Under the cross beam of a rolling medical stand, this part holds the lower ends of the two pivots on which the chassis legs swing. Measured from the beam's centre, the pivots stand at x ±295 and y -15 mm, and each ends in an M12 thread. The beam above is a 524 x 100 x 60 mm steel tube, and the frame on its top guides the pivots' upper ends. The stud of an M8 gas spring comes down at x -3, y 0 and takes its nut below. The overhanging head tilts the stand with 328 N m, which the two pivots share over the beam's 60 mm height, so about 2.7 kN acts sideways at each. The shop's edge tumbler takes parts up to 300 mm long; 800 are needed a year.

The pivots lie 33 mm beyond the beam's ends, so the part has to reach out past the tube on both sides. A flat S235 plate, laser-cut and welded under the beam, does this without bends. At 8 mm thick, the sideways load presses on the M12 screw with 2,700 / (12 x 8) = 28 MPa.

The plate is 634 mm long and 88 mm deep. That leaves 6 mm of the beam's underside free along front and back for the weld. Behind each pivot the outline slopes in, and at least 16 mm of metal stays beside the thread. The corners are rounded to 16 mm.

The M12 holes are tapped after welding, in line with the pivots' upper holes, because welding would pull them out of line. A 9 mm hole passes the gas spring's stud. The plate is too long for the tumbler, so its blank is brushed on both sides to break the edges.

CAD program (build123d, mm):

```python
"""Bottom plate."""

from build123d import *

RIGHT = (1, 0, 0)
BACK = (0, 1, 0)
UP = (0, 0, 1)
DOWN = (0, 0, -1)
SIDES = (-1, 1)
PITCH = {3: 0.5, 4: 0.7, 5: 0.8, 6: 1, 8: 1.25, 10: 1.5, 12: 1.75}  # ISO 261, coarse
CLEAR = {3: 3.4, 4: 4.5, 5: 5.5, 6: 6.6, 8: 9, 10: 11}  # ISO 273, medium


def drilled(d, at, along, depth, blind=False, mouth=0):
    """A drilled hole, through `depth` of metal unless it is blind; mouth is the diameter of its countersink."""
    return dict(d=d, at=at, along=along, depth=depth, blind=blind, mouth=mouth)


def tapped(d, at, along, depth, blind=False, pitch=None):
    return dict(drilled(d, at, along, depth, blind, d + 0.6), pitch=pitch or PITCH[d])


LEG_X, LEG_PIVOT_Y = 295, -15  # the legs' pivots
BEAM_HALF = 262
BEAM_DEPTH = 100
BOTTOM_T = 8
BASE_FRONT = -BEAM_DEPTH / 2
GAS_X = -3
BOTTOM_PLATE_HOLES = [*[tapped(12, (s * LEG_X, LEG_PIVOT_Y, BOTTOM_T), DOWN, BOTTOM_T) for s in SIDES], drilled(CLEAR[8], (GAS_X, 0, BOTTOM_T), DOWN, BOTTOM_T)]


def at(x, y, z, way=UP, x_way=None):
    """A place whose z axis points along `way`."""
    return Plane((x, y, z), x_dir=x_way or (RIGHT if abs(way[0]) < 0.9 else BACK), z_dir=way).location


def spun(points):
    """The solid that a closed outline of (radius, z) sweeps about z."""
    return Solid.revolve(Face(Wire.make_polygon([(r, 0, z) for r, z in points])), 360, Axis.Z)


def drill(holes):
    """Cuts a table of holes into the piece that is being built."""
    for h in holes:
        r, depth, mouth = h["d"] / 2, h["depth"], max(h["mouth"], h["d"]) / 2
        wide, floor = h.get("seat", (h["d"], 0))
        points = [(0, -1), (mouth, -1)] + ([(mouth, 0), (wide / 2, mouth - wide / 2)] if mouth > r else []) + ([(wide / 2, floor), (r, floor)] if floor else [])
        if h["blind"] and "pitch" in h:  # the tap drill goes three pitches further
            core = r - h["pitch"] / 2
            points += [(r, depth), (core, depth), (core, depth + 3 * h["pitch"]), (0, depth + 3 * h["pitch"] + 0.6 * core)]
        elif h["blind"] and "ream" in h:  # the drill goes 0.5 further than the reamer
            points += [(r, depth), (r - 0.1, depth), (r - 0.1, depth + 0.5), (0, depth + 0.5 + 0.6 * (r - 0.1))]
        elif h["blind"]:
            points += [(r, depth), (0, depth + 0.6 * r)]
        else:
            points += [(r, depth + 1), (0, depth + 1)]
        add(at(*h["at"], h["along"]) * spun(points), mode=Mode.SUBTRACT)


half = [(BEAM_HALF, BASE_FRONT + 6), (LEG_X + 22, BASE_FRONT + 6), (LEG_X + 22, LEG_PIVOT_Y + 24), (BEAM_HALF, -BASE_FRONT - 6)]
with BuildPart() as plate:
    with BuildSketch() as outline:
        Polygon(*half[1:], *[(-x, y) for x, y in half[:0:-1]], align=None)
        fillet(outline.vertices(), 16)
    extrude(amount=BOTTOM_T)
    drill(BOTTOM_PLATE_HOLES)

result = plate.part
```
